The housing of a mains-powered therapy machine encloses gearbox and electronics; 500 a year. Datum: the output axis and the front of the steel chassis wall, x toward the fingers, z up. The chassis spans x -167 to 40 and z -61 to 51, and takes shell screws at (-158, -40), (-158, 7) and (18, 44). A 60 mm hub comes out at the axis; its linkage sweeps from 21 mm in front of the wall. Two 28 mm posts rise through the floor at x -144 and 12, 34 mm behind the wall. A back cover closes the housing 82 mm behind the wall. The top carries a 114 x 78 mm keypad with a 35 x 44 mm window, sloping 15 degrees toward the arm, and a display board beneath. The finger end takes a 6 mm jack socket. Two shelf screws are driven from below at x -117 and -57, 63 mm behind the wall. Patients touch it; staff wipe it.

Mains inside and hands outside call for an insulating, flame-retardant skin, so I mould it in ABS V0 as one deep box, open at the back. Walls are 2.5 mm. With 98 mm of depth I give 3 degrees of draft, so it leaves the core freely. The edge of the front face is rounded by 12 mm for the patient's sake.

The front face stands 16 mm before the chassis wall, 5 mm short of the linkage. Its hub opening is 62 mm, 1 mm clear all round. Three bosses reach back to the wall and take tapping screws from behind, so none shows in front.

The posts are already fitted when the shell goes on, so the floor has two slots, 29 mm wide at the posts and slightly wider where they run out at the back rim. Window, keypad tail slot, the display's four screw holes, jack hole and two 9 mm screwdriver holes are machined afterwards. The mould needs no slides for them.

The model, in FreeCAD:

```python
"""Shell. The solid's x and y are as seen from the front, y up, and its z runs forward from the back rim:
the output axis is at x 82, y 209, and the front of the chassis wall at z 82.
The constants are places in the machine: the same x, but y toward the back and z up. Only window, tail slot and display
are placed from the keypad's middle, first up the slope, then toward the back."""

import math
import FreeCAD as App
import Part
from FreeCAD import Vector

BASE_T = 25
FOOT_H = 15
DECK = FOOT_H + BASE_T  # top of the base
POST_D = 28
POST_L = 110
POST_SINK = 2
POSTS = [(-62, 58), (94, 58)]
POST_GAP = POST_D + 1
FLOOR_Z = DECK - POST_SINK + POST_L  # underside of the chassis
FRONT_Y, PLINTH_Y, RIM_Y = 8, 20, 106
WALL, DRAFT, EDGE_R, PLINTH_R = 2.5, 3, 12, 4
LEFT, RIGHT, SOLE, CROWN, RIDGE_X, CHIN_X = -103, 134, 141.5, 279.5, 53, 36
SLOPE, CHIN = 15, 10.5
HOOD = (
    (LEFT, SOLE, 19),
    (CHIN_X, SOLE, 60),
    (RIGHT, SOLE + (RIGHT - CHIN_X) * math.tan(math.radians(CHIN)), 19),
    (RIGHT, CROWN, 46),
    (RIDGE_X, CROWN, 60),
    (LEFT, CROWN - (RIDGE_X - LEFT) * math.tan(math.radians(SLOPE)), 23),
)
PLINTH = ((-95, 139, 11), (132, 139, 11), (132, 190, 11), (-95, 190, 11))
SHELL_BOSSES = [(-76, 169), (-76, 216), (100, 253)]
BOSS_D, BOSS_PILOT = 7, 2.8
JACK_Y, JACK_Z, JACK_HOLE = 90, 203, 6.2  # 3.5 mm jack
KEYPAD_X = -11
KEYPAD_Y = 61
WINDOW_AT, WINDOW = (29, 3), (35, 44)
WINDOW_CUT, TAIL_AT, TAIL_SLOT = (WINDOW[0] + 1, WINDOW[1] + 1), (-17, -22), (2.5, 12)  # the tail leaves the keypad clear of its keys
DISPLAY_AT = (25, 0)
DISPLAY_HOLES = (50, 62)
AXIS_X, AXIS_Z = 82, 209
HUB_OPENING = 62
WALL_Y = 24
ACCESS_D = 9
SHELF_SCREWS = [(-35, 87), (25, 87)]
X, Y, Z = Vector(1, 0, 0), Vector(0, 1, 0), Vector(0, 0, 1)


def grid(size):
    return [(i * size[0] / 2, j * size[1] / 2) for j in (-1, 1) for i in (-1, 1)]


SHELL_AT = App.Placement(Vector(0, RIM_Y, 0), App.Rotation(X, 90))
TOP_AT = App.Placement(
    Vector(KEYPAD_X, RIM_Y, CROWN - (RIDGE_X - KEYPAD_X) * math.tan(math.radians(SLOPE))),
    App.Rotation(Y, -SLOPE) * App.Rotation(X, DRAFT),
) * App.Placement(Vector(0, KEYPAD_Y - RIM_Y, 0), App.Rotation())
JACK_AT = App.Placement(Vector(RIGHT - WALL, RIM_Y, JACK_Z), App.Rotation(Z, -DRAFT))
ACCESS_AT = [
    App.Placement(Vector(x, RIM_Y, PLINTH[0][1] + WALL), App.Rotation(X, -DRAFT))
    * App.Placement(Vector(0, y - RIM_Y, 0), App.Rotation())
    for x, y in SHELF_SCREWS
]


def outline(corners, inset=0, z=0):
    """A wire at height z through counterclockwise corners (x, y, radius), drawn in by inset."""
    points = [Vector(x, y, z) for x, y, _ in corners]
    arcs = []
    for i, (_, _, radius) in enumerate(corners):
        before = (points[i] - points[i - 1]).cross(Z).normalize()
        after = (points[(i + 1) % len(points)] - points[i]).cross(Z).normalize()
        middle = (before + after).normalize()
        centre = points[i] - middle * (radius / middle.dot(before))
        arcs.append([centre + way * (radius - inset) for way in (before, middle, after)])
    edges = []
    for arc, following in zip(arcs, arcs[1:] + arcs[:1]):
        edges.append(Part.Arc(*arc).toShape())
        edges.append(Part.LineSegment(arc[2], following[0]).toShape())
    return Part.Wire(edges)


def housing(inset=0):
    """The shell's outer body, or with inset the room in it."""
    bodies = []
    for corners, front, edge in ((HOOD, FRONT_Y, EDGE_R), (PLINTH, PLINTH_Y, PLINTH_R)):
        height = RIM_Y - front - inset
        drawn_in = inset + height * math.tan(math.radians(DRAFT))
        lump = Part.makeLoft([outline(corners, inset), outline(corners, drawn_in, height)], True, True)
        rim = [e for e in lump.Edges if e.CenterOfMass.z > height - 0.01]
        bodies.append(lump.makeFillet(edge - inset, rim))
    return bodies[0].fuse(bodies[1]).removeSplitter()


DISPLAY_SCREWS = [(DISPLAY_AT[0] + x, DISPLAY_AT[1] + y) for x, y in grid(DISPLAY_HOLES)]


def top_openings():
    """Window, slot for the keypad's tail, and the display's screw holes: all under the keypad."""
    cuts = []
    for (x, y), size, radius in ((WINDOW_AT, WINDOW_CUT, 2.5), (TAIL_AT, TAIL_SLOT, 1.1)):
        w, h = size[0] / 2, size[1] / 2
        corners = [(x - w, y - h, radius), (x + w, y - h, radius), (x + w, y + h, radius), (x - w, y + h, radius)]
        cuts.append(Part.Face(outline(corners)).extrude(Vector(0, 0, -WALL)))
    for x, y in DISPLAY_SCREWS:
        hole = Part.makeCylinder(1.7, WALL, Vector(x, y, -WALL))
        cuts.append(hole.fuse(Part.makeCone(1.7, 3.4, 1.7, Vector(x, y, -1.7))))
    place = (SHELL_AT.inverse() * TOP_AT).toMatrix()
    return [cut.transformed(place) for cut in cuts]


shell = housing().cut(housing(WALL))
inside, seat = RIM_Y - FRONT_Y - WALL, RIM_Y - WALL_Y
for x, z in SHELL_BOSSES:
    shell = shell.fuse(Part.makeCone(BOSS_D / 2, BOSS_D / 2 + 0.25, inside - seat + 0.5, Vector(x, z, seat)))
shell = shell.removeSplitter()
for x, z in SHELL_BOSSES:
    shell = shell.cut(Part.makeCone(BOSS_PILOT / 2 + 0.05, BOSS_PILOT / 2 - 0.08, inside - seat, Vector(x, z, seat)))
shell = shell.cut(Part.makeCylinder(HUB_OPENING / 2, WALL, Vector(AXIS_X, AXIS_Z, inside)))
for x, y in POSTS:  # the floor slides past the posts
    r, z = POST_GAP / 2, RIM_Y - y
    left, right = Vector(x - r, FLOOR_Z, z), Vector(x + r, FLOOR_Z, z)
    arch = Part.Arc(left, Vector(x, FLOOR_Z, z + r), right).toShape()
    sides = Part.makePolygon([right, Vector(x + r + 1, FLOOR_Z, -1), Vector(x - r - 1, FLOOR_Z, -1), left])
    shell = shell.cut(Part.Face(Part.Wire([arch] + sides.Edges)).extrude(Vector(0, -12, 0)))
for opening in top_openings():
    shell = shell.cut(opening)
jack = Part.makeCylinder(JACK_HOLE / 2, 3 * WALL, Vector(-1.5 * WALL, JACK_Y - RIM_Y, 0), X)
shell = shell.cut(jack.transformed((SHELL_AT.inverse() * JACK_AT).toMatrix()))
for place in ACCESS_AT:  # the supply comes out with the shell on
    access = Part.makeCylinder(ACCESS_D / 2, 3 * WALL, Vector(0, 0, -1.5 * WALL))
    shell = shell.cut(access.transformed((SHELL_AT.inverse() * place).toMatrix()))

result = shell.removeSplitter()
Part.show(result)
```
